Two of these struts hold a tank shelf at its distance from the chassis below, next to a lifting actuator that hangs from the shelf. The chassis top and the shelf's underside are 233 mm apart. On the strut's axis, an M5 × 12 screw comes up through 4 mm of chassis and another comes down through 3 mm of shelf. An opening in the chassis begins 8 mm from that axis. The actuator peaks at 1,000 N in either direction, so each strut sees 500 N of push or pull, plus up to 250 N of push from the water tank. The space is damp; 4,000 are needed a year.

The load is small for steel, so the screws and the room set the diameter. A 12 mm round bar leaves 3.5 mm of wall round an M5 thread and stays 2 mm clear of the opening's edge.

The bar is sawn to 233 mm and tapped M5, 12 mm deep, at both ends. The screws engage by 8 mm at the foot and 9 mm at the top, so neither bottoms.

At the threaded ends the section is π/4 × (12² − 5²) = 93 mm², so 750 N gives 8 MPa. As a pinned strut the bar is too stocky for Euler's formula, whose 39 kN would mean 344 MPa, above the yield point of 235 MPa. Johnson's formula gives 235 × (1 − 235 / (4 × 344)) = 195 MPa on 113 mm², so it would fail at about 22 kN, still 29 times the load. S235 is enough, with zinc plating against damp.

CAD program (CadQuery, mm):

```python
"""Shelf post."""

import cadquery as cq

FRAME_T = 3
CHASSIS_Z = 232
SHELF_Z = 468
POST_D = 12
POST_L = SHELF_Z - FRAME_T - CHASSIS_Z

POST_TAP = 12

post = (
    cq.Workplane("XY")
    .circle(POST_D / 2)
    .extrude(POST_L)
    .faces("<Z")
    .workplane()
    .hole(5, POST_TAP)
    .faces(">Z")
    .workplane()
    .hole(5, POST_TAP)
)

result = post
```
